The two-hand control of our press brake stands on a loose pedestal, which operators shift about the floor from job to job. It needs a handle on its head.

The head is a hood of 2 mm mild steel sheet, painted once it is complete. Its front face is 480 mm wide and 110 high. Take the middle of that face's lower edge as datum. The handle belongs in the middle of the width, with its bar level and 58 mm up. Two screw heads, 8 mm across, sit 175 mm either side of the middle and 16 mm up; a screwdriver must reach them from the front.

People wear work gloves, and use one hand or both. The pedestal weighs about 20 kg by estimate, and all of it may hang on the handle: 200 N. Nothing may catch a sleeve. The shop is oily, with mill scale about. Volume is 40 a year.

Gloved hands have to get round the bar, and 200 N must go into thin sheet. A bow of S235 tube, 12 x 2 mm, does the first in one piece; for the second it has a round steel plate under each foot, 40 mm across and 4 thick. The tube is bent twice and welded to the plates, and these are welded all round to the hood before painting.

The bar's axis stands 50 mm off the face, which leaves 44 mm behind it for gloved fingers. The feet are 260 mm apart. Between the bends, of 24 mm radius, 212 mm of the bar is straight, enough for two hands side by side. The rounded corners leave no end to catch a sleeve.

If the bar is taken as merely resting on its feet, with the whole load in the middle, the stress is 200 x 260 / 4 / 136 = 96 N/mm². S235 yields at 235.

The wide span also shares the load between two places on the sheet, 100 N at each when it hangs from the middle. The feet lie 130 mm from the middle and their plates reach to 150, so the screws at 175 mm stay free for a screwdriver.

The plates are there because the sheet is too weak for bare tube ends. The load hangs 50 mm off the face and levers the feet: one hand 60 mm off the middle puts 200 x 190 / 260 = 146 N on the nearer foot, and 146 x 50 = 7300 N mm into the sheet. Round a bare foot of 6 mm radius that bends the 2 mm sheet to about 7300 / (6 x 2²) = 304 N/mm², and soft folding sheet yields near 200. Round a plate of 20 mm radius the sheet sees about 7300 / (20 x 2²) = 91 N/mm², and the plate itself, round the tube, about 7300 / (6 x 4²) = 76. The tube ends on the plates, 4 mm off the face, which keeps the bar at 50.

The model, in build123d:

```python
"""Pedestal handle. The origin is the middle of its left foot, on the hood's face: 130 left of the datum and 58 up. x runs to the right, z up, and the bar stands out toward -y."""

import math
from build123d import *

CUT = Mode.SUBTRACT
LINE_D = 18
LINE_WALL = 2
LINE_R = 36
BOW_TUBE = (12, 2, 24)
BOW_SPAN = 260
BOW_OUT = 50
FOOT_PLATE = (40, 4)  # across and thick: spreads the load in the hood's 2 mm sheet


def bent_tube(points, d=LINE_D, wall=LINE_WALL, r=LINE_R):
    """A tube through points, with its origin at the first."""
    points = [Vector(at) - Vector(points[0]) for at in points]
    with BuildPart() as p:
        with BuildLine() as path:
            start = points[0]
            for a, b, c in zip(points, points[1:], points[2:]):
                before, after = (b - a).normalized(), (c - b).normalized()
                setback = r * math.tan(math.radians(before.get_angle(after)) / 2)
                Line(start, b - before * setback)
                start = b + after * setback
                TangentArc(b - before * setback, start, tangent=before)
            Line(start, points[-1])
        with BuildSketch(Plane(points[0], z_dir=points[1])):
            Circle(d / 2)
            Circle(d / 2 - wall, mode=CUT)
        sweep(path=path.wire())
    return p.part


# the tube ends on the plates
BOW = [(0, -FOOT_PLATE[1], 0), (0, -BOW_OUT, 0), (BOW_SPAN, -BOW_OUT, 0), (BOW_SPAN, -FOOT_PLATE[1], 0)]

tube = Pos(*BOW[0]) * bent_tube(BOW, *BOW_TUBE)
with BuildPart() as p:
    add(tube)
    with BuildSketch(Plane.XZ):
        with Locations((0, 0), (BOW_SPAN, 0)):
            Circle(FOOT_PLATE[0] / 2)
    extrude(amount=FOOT_PLATE[1])

result = p.part
```
